- Front housing of a drone's camera ball, which tilts in a yoke. 150 a year.
- Datum: the ball's centre; x along the tilt axis, y aft, z up with the cameras level.
- Outside radius 68 mm. The yoke's arms, 6 mm thick, have inner faces at x ±45.5: a 64 mm round head on the axis, then a 30 mm strip upward. Hollow caps over the arms, 66.4 mm in inside radius from the datum, start at x ±44.6. The back shell meets this one at y 36; two countersunk M3 screws through each flat side hold it, at y 28, z ±27.
- Tilt drive at +x: body 44 mm, flange 60 × 3 mm with its inner face at x 37.5, three M3 screws on a 52 mm circle.
- Bearing at −x: 16 mm outside, from x −41 to −36. Its pin has a 31 mm flange, from the arm to x −41.5.
- Zoom camera: side face at x −34.5, M3 threads at y 22, z ±12.
- Window linings facing forward: 44 mm at x −16, z 0; 26 mm at x 21, z −14.
- Travel 20° up to 110° down; to spare the leads it must stop 20° beyond each end.
- Loads: 0.28 N m from the drive; 0.5 kg of contents at 4.3 g.

Bosses, seats, windows and stops all point different ways, which at 150 a year calls for printing: sintered PA12, filled and painted. Printed bores are not true enough for a drive and a bearing, so both seats are bored afterwards.

The round wall is 2 mm and the flat sides 2.5 mm. The sides end at x ±44, 1.5 mm from the yoke's arms.

At +x a 65 mm boss backs the drive's flange with 5.5 mm of nylon, and a 44.06 mm bore centres its body. Three holes take threaded inserts. At −x the bearing's seat is 16.1 mm, which leaves room to bond the ring in line with the drive. Two countersunk bosses beside it hold the zoom camera.

The end stops are two 6 mm lugs on the −x side, 40 mm from the axis. They stand out 4 mm and overlap the arm by 2.5 mm. The arm's edge meets a lug 35.7 mm above the axis, so full drive torque presses on it with 0.28 / 0.0357 = 7.8 N.

CAD program (CadQuery, mm):

```python
"""Ball shell."""

import math
import cadquery as cq

LEFT, RIGHT = SIDES = (1, -1)
CLEAR = {2: 2.2, 2.5: 2.9, 3: 3.4, 4: 4.5, 5: 5.5}  # clearance holes
BALL_R = 68
BALL_WALL = 2
BAND = 44
BALL_SPLIT = 36
ZOOM_AT, ZOOM_D, THERMAL_AT, THERMAL_D = (-16, 0), 44, (21, -14), 26  # windows
ZOOM = (37, 54, 42)
BACK_SCREWS, CAMERA_SCREWS = [(28, z) for z in (-27, 27)], [(22, z) for z in (-12, 12)]  # y and z
ARM_X = 45.5
ARM_W = 30
TILT_RANGE, TILT_OVERRUN, TILT_LUG, TILT_LUG_R = (-20, 110), 20, (6, 4), 40  # past each end of the range a lug under the cap meets the yoke's arm at -x
SHAFT_FLANGE = (31, 4)
HOUSING_D = 44
HOUSING_FLANGE = (60, 3)
HOUSING_PCD = 52
HOUSING_Z = 5
BEARING_688 = (8, 16, 5)


def turned(profile):
    """A round piece from its half section, (diameter, z)."""
    return (
        cq.Workplane("XZ")
        .polyline([(d / 2, z) for d, z in profile])
        .close()
        .revolve(360, (0, 0, 0), (0, 1, 0))
    )


IDLER_OUTSIDE = [(SHAFT_FLANGE[0], 0), SHAFT_FLANGE, (10.4, SHAFT_FLANGE[1]), (10.4, SHAFT_FLANGE[1] + 0.5), (BEARING_688[0] + 0.008, SHAFT_FLANGE[1] + 0.5), (BEARING_688[0] + 0.008, 9.5), (BEARING_688[0] - 0.8, 9.9)]
IDLER_X, IDLER_SEAT = -ARM_X + IDLER_OUTSIDE[3][1], BEARING_688[1] + 0.1
DRIVE_X, DRIVE_SEAT = ARM_X - HOUSING_Z - HOUSING_FLANGE[1], HOUSING_D + 0.06


def ball_band():
    outside = cq.Workplane("YZ").sphere(BALL_R).intersect(cq.Workplane().box(2 * BAND, 140, 140))
    inside = cq.Workplane("YZ").sphere(BALL_R - BALL_WALL).intersect(cq.Workplane().box(2 * (BAND - 2.5), 140, 140))
    return outside.cut(inside)


def along_x(d, x0, x1, at=((0, 0),)):
    return cq.Workplane("YZ", origin=(x0, 0, 0)).pushPoints(list(at)).circle(d / 2).extrude(x1 - x0)


def sight_line(at, d, y0, y1):
    return cq.Workplane("XZ", origin=(at[0], y0, at[1])).circle(d / 2).extrude(y0 - y1)


def countersink(side, y, z, depth):
    return (
        turned([(0, 1), (6.8, 1), (6.8, 0.04), (CLEAR[3], -1.66), (CLEAR[3], -depth), (0, -depth)])
        .rotate((0, 0, 0), (0, 1, 0), side * 90)
        .translate((side * (BAND - 0.1), y, z))
    )


beyond = TILT_OVERRUN + math.degrees(math.asin((ARM_W + TILT_LUG[0]) / 2 / TILT_LUG_R))

shell = (
    ball_band()
    .intersect(cq.Workplane("XZ", origin=(0, BALL_SPLIT, 0)).rect(140, 140).extrude(140))
    .union(along_x(HOUSING_FLANGE[0] + 5, DRIVE_X - 5.5, BAND - 1))
    .union(along_x(SHAFT_FLANGE[0] + 5, 1 - BAND, ZOOM_AT[0] - ZOOM[0] / 2 - 0.2))
    .union(along_x(9, 1 - BAND, ZOOM_AT[0] - ZOOM[0] / 2, CAMERA_SCREWS))
)
for angle in (TILT_RANGE[0] - beyond, TILT_RANGE[1] + beyond):  # end stops: without power the ball cannot wind up its leads
    lug = along_x(TILT_LUG[0], -BAND - TILT_LUG[1], 1 - BAND, [(0, TILT_LUG_R)])
    shell = shell.union(lug.rotate((0, 0, 0), (1, 0, 0), -angle))

shell = shell.cut(along_x(HOUSING_FLANGE[0] + 1, DRIVE_X, BAND)).cut(along_x(DRIVE_SEAT, 20, BAND))
shell = shell.cut(
    cq.Workplane("YZ", origin=(ARM_X - 16, 0, 0))
    .polarArray(HOUSING_PCD / 2, 90, 360, 3)
    .circle(2)
    .extrude(16)
)
for d, x in ((SHAFT_FLANGE[0] + 1, IDLER_X), (IDLER_SEAT, IDLER_X + BEARING_688[2]), (13, -30)):
    shell = shell.cut(along_x(d, -BAND, x))
for at, d in ((ZOOM_AT, ZOOM_D), (THERMAL_AT, THERMAL_D)):
    shell = shell.cut(sight_line(at, d + 0.2, -40, -70))
for y, z in BACK_SCREWS:
    for side in SIDES:
        shell = shell.cut(countersink(side, y, z, 3))
for y, z in CAMERA_SCREWS:
    shell = shell.cut(countersink(RIGHT, y, z, 10))
for angle in (30, 150):
    groove = turned([(30, BALL_R - 2.4), (33, BALL_R - 2.8), (33, BALL_R), (30, BALL_R)])
    shell = shell.cut(groove.rotate((0, 0, 0), (1, 0, 0), angle))

result = shell
```
